- Threaded end of a drone's spray lance; water at 120 bar. 600 a year.
- Datum: the shoulder that meets the port's face.
- Port: M14 x 1.5, 9 mm of thread; from 12.2 mm deep a 12.05 mm bore, floor at 15.1 mm. An O-ring of 2 mm cord lies on that floor.
- Some ports have an M3 set screw 11.2 mm deep, which must stop the joint from turning or parting.
- Water tube: 8 mm outside, 6 mm bore, soldered in.
- Outer sleeve: 16 mm bore, bonded. It slides over this piece after soldering.
- Joints are drawn to 15 N m with spanners and see up to 19 N m of bending in a hard landing.
- Detergent; it must not rust.

Pressure, solder and detergent point to stainless, so I turn it from cold-drawn 304 bar and passivate it. The bar's certificate must show a yield of at least 350 MPa. Since the sleeve must pass over it, nothing is wider than 15.9 mm.

The 18 mm spigot is bonded in the sleeve, and an 8.1 mm socket, 14 mm deep, takes the water tube. Outside the sleeve come 14 mm spanner flats and the shoulder.

Behind the thread a 12 mm nose ends 13.5 mm from the shoulder. That leaves the O-ring 1.6 mm, a squeeze of 20%. The nose enters the port's bore with 0.05 mm of play, so pressure finds no gap to push the ring into. A groove 2.4 mm wide in the nose takes the set screw, and the lip beyond it cannot pass.

The weakest loaded section is the 11.8 mm relief. Tightening gives about 5.4 kN on 81 mm2, or 66 MPa. Bending adds at most 126 MPa and water pressure 17 MPa. Together that is 209 MPa, just over the 205 MPa at which annealed 304 yields. Hence the cold-drawn bar, whose 350 MPa is 1.7 times the load. The water tube is soft-soldered, which does not anneal it. A hard landing under pressure must still be tested.

The part in build123d (millimetres):

```python
"""Male end, of cold-drawn 304 that yields at 350 MPa or more. No wider than the sleeve's bore; its flats and its shoulder stand proud of the sleeve. The lip beyond the nose's groove cannot pass the lock screw. z = 0 is the sleeve's end; the shoulder, which is the datum, lies at z = 6, and the nose points to +z."""

from build123d import *

SLIP = 0.1
LANCE_D = 18
LANCE_WALL = 1
LINER_D = 8
BORE_D = 6
JOINT_D = 14
MALE_L = 13.5
MALE_THREAD = 10
SPIGOT_L = 18
LINER_IN = 14
COLLAR_T = 6
NOSE_D = 12
MALE_FLATS = (14, 0, 5)
LOCK_AT = 11.2
LOCK_GROOVE = (11.2, 2.4)
CUT = Mode.SUBTRACT


def block(x, y, z, r=0, mode=Mode.ADD):
    """A box between ranges (a single number is a centred width), its upright corners rounded by r."""
    (x0, x1), (y0, y1), (z0, z1) = (v if isinstance(v, tuple) else (-v / 2, v / 2) for v in (x, y, z))
    extrude(outline([(x0, y0, r), (x1, y0, r), (x1, y1, r), (x0, y1, r)], Plane.XY.offset(z0)), z1 - z0, mode=mode)


def outline(corners, plane=Plane.XY):
    """A sketch through corners (u, v) or (u, v, radius)."""
    with BuildSketch(plane) as s:
        Polygon(*[c[:2] for c in corners], align=None)
        for u, v, r in (c for c in corners if len(c) > 2 and c[2]):
            fillet(s.vertices().sort_by_distance((u, v, 0))[0], r)
    return s.sketch


def spin(profile, axis=Axis.Z, mode=Mode.ADD):
    """Revolves a profile of (radius, position along the axis)."""
    plane = Plane.XZ if axis.direction.Z else Plane((0, 0, 0), x_dir=(0, 0, 1), z_dir=(0, 1, 0))
    revolve(outline(profile, plane), axis, mode=mode)


SPIGOT_R, LINER_R = (LANCE_D - 2 * LANCE_WALL - SLIP) / 2, (LINER_D + SLIP) / 2
SPIGOT = [(LINER_R, -SPIGOT_L), (SPIGOT_R - 0.5, -SPIGOT_L), (SPIGOT_R, 0.5 - SPIGOT_L), (SPIGOT_R, 0), (LANCE_D / 2, 0)]
LINER_SEAT = [(BORE_D / 2, LINER_IN - SPIGOT_L), (LINER_R, LINER_IN - SPIGOT_L)]


def male_joint(z):
    """Relief, M14 thread and the nose that presses the O-ring, from a shoulder at z."""
    return [(5.9, z), (5.9, z + 2.5), (JOINT_D / 2, z + 2.5), (JOINT_D / 2, z + MALE_THREAD - 1), (NOSE_D / 2, z + MALE_THREAD), (NOSE_D / 2, z + MALE_L)]


MALE_PROFILE = [*SPIGOT[:3], (SPIGOT_R, COLLAR_T), *male_joint(COLLAR_T), (BORE_D / 2, COLLAR_T + MALE_L), *LINER_SEAT]


def spanner_flats(af, z0, z1):
    for s in (-1, 1):
        block(tuple(sorted((s * af / 2, s * LANCE_D))), LANCE_D, (z0, z1), mode=CUT)


(d, width), z = LOCK_GROOVE, COLLAR_T + LOCK_AT
with BuildPart() as p:
    spin(MALE_PROFILE)
    spin([(d / 2, z - width / 2), (JOINT_D / 2, z - width / 2), (JOINT_D / 2, z + width / 2), (d / 2, z + width / 2)], mode=CUT)
    spanner_flats(*MALE_FLATS)

result = p.part
```
